Design the sliding contact that takes weld current, 80 A peak and 45 A mean, off a slowly turning bronze face. Speed is 10 rpm at most.

Put the datum on the bronze face, with z pointing away from the contact. The face is flat out to a radius of 5.8 mm. At z = -12.6 lies the mouth of a fixed insulating pocket, a slot shape 14 x 10 mm and 10 mm deep, its long side along x. Pressing the pocket in place may narrow it by 0.06 mm. A coil spring, 7.4 mm in outside diameter, stands on the pocket's floor and is 10.6 mm long at work, where it gives 24 N.

A crimp lug with a 5.3 mm eye, 10 mm wide, fastens on the +y side at z = -6.5, on a seat no further out than y = 7.5. Allow 3 mm of wear and at least 1 mm of push-back. We build ten a year.

The contact must conduct, wear slowly and stay square to the face. I turn it from copper, then mill the stem and the lug's flat.

An 11 mm nose stays within the flat bronze face and stands 3 mm proud, which is the wear allowance. A 3 mm well in its middle stores conductive grease. The remaining area is π/4 x (11² - 3²) = 88 mm², so 80 A gives 0.9 A/mm².

Behind the nose, the 18 mm body ends 11.5 mm from the face. That leaves 1.1 mm of push-back before it meets the pocket. A flat at y = 7.5 seats the lug on an M5 thread, 8 mm deep.

The stem is 13.75 x 9.75 mm and 9.5 mm long. It can't turn in the slot, yet keeps 0.19 mm of play after pressing. A 7.8 mm bore, 9 mm deep, houses the spring and leaves about 1 mm of wall at the flats.

CAD program (FreeCAD, mm):

```python
"""Brush."""

import FreeCAD as App
import Part
from FreeCAD import Vector

M5 = (5, 0.8, 4.2)
EDGE = 0.3
BRUSH_D, BRUSH_T, BRUSH_FLAT, BRUSH_LUG_Z = 18, 11.5, 7.5, -6.5
BRUSH_NOSE_D, BRUSH_NOSE, GREASE_D, GREASE_DEEP = 11, 3, 3, 2
BRUSH_STEM, BRUSH_STEM_L, BRUSH_PLAY = (14, 10), 9.5, 0.25  # the oval stem keeps it from turning, and slides freely once the guide is pressed in
BRUSH_BORE, BRUSH_BORE_L = 7.8, 9


def facing(origin, way):
    """A place on a face whose outward normal is way."""
    return App.Placement(origin, App.Rotation(Vector(0, 0, 1), way))


def drilled(d, depth):
    """A blind hole with its drill point, down from the origin."""
    hole = Part.makeCylinder(d / 2, depth, Vector(0, 0, -depth))
    point = Part.makeCone(0, d / 2, 0.3 * d, Vector(0, 0, -depth - 0.3 * d))
    return hole.fuse(point)


def drill_depth(thread, depth):
    return depth + 3 * thread[1]


def tapped(thread, depth):
    """A blind thread, drilled three pitches deeper."""
    hole = Part.makeCylinder(thread[0] / 2, depth, Vector(0, 0, -depth))
    return hole.fuse(drilled(thread[2], drill_depth(thread, depth))).removeSplitter()


BRUSH_END = -BRUSH_T - BRUSH_STEM_L
LUG_TAP = 8


def brush_stem():
    length, width = [size - BRUSH_PLAY for size in BRUSH_STEM]
    r = width / 2
    x = length / 2 - r
    stem = Part.Wire([
        Part.LineSegment(Vector(-x, -r, 0), Vector(x, -r, 0)).toShape(),
        Part.Arc(Vector(x, -r, 0), Vector(x + r, 0, 0), Vector(x, r, 0)).toShape(),
        Part.LineSegment(Vector(x, r, 0), Vector(-x, r, 0)).toShape(),
        Part.Arc(Vector(-x, r, 0), Vector(-x - r, 0, 0), Vector(-x, -r, 0)).toShape(),
    ])
    return Part.Face(stem)


nose = Part.makeCylinder(BRUSH_NOSE_D / 2, BRUSH_NOSE, Vector(0, 0, -BRUSH_NOSE))
body = Part.makeCylinder(BRUSH_D / 2, BRUSH_T - BRUSH_NOSE, Vector(0, 0, -BRUSH_T))
stem = brush_stem().translated(Vector(0, 0, BRUSH_END)).extrude(Vector(0, 0, BRUSH_STEM_L))
stem = stem.makeChamfer(EDGE, [e for e in stem.Edges if abs(e.CenterOfMass.z - BRUSH_END) < 1e-4])
brush = body.multiFuse([nose, stem]).removeSplitter()

brush = brush.cut(drilled(GREASE_D, GREASE_DEEP))  # holds a store of grease
brush = brush.cut(Part.makeCylinder(BRUSH_BORE / 2, BRUSH_BORE_L, Vector(0, 0, BRUSH_END)))

seat = Part.makeBox(BRUSH_D, BRUSH_D, BRUSH_D, Vector(-BRUSH_D / 2, BRUSH_FLAT, BRUSH_LUG_Z - BRUSH_D / 2))
brush = brush.cut(seat)  # seat of the lug
lug_hole = tapped(M5, LUG_TAP)
lug_hole.Placement = facing(Vector(0, BRUSH_FLAT, BRUSH_LUG_Z), Vector(0, 1, 0))
brush = brush.cut(lug_hole)

result = brush
Part.show(result)
```
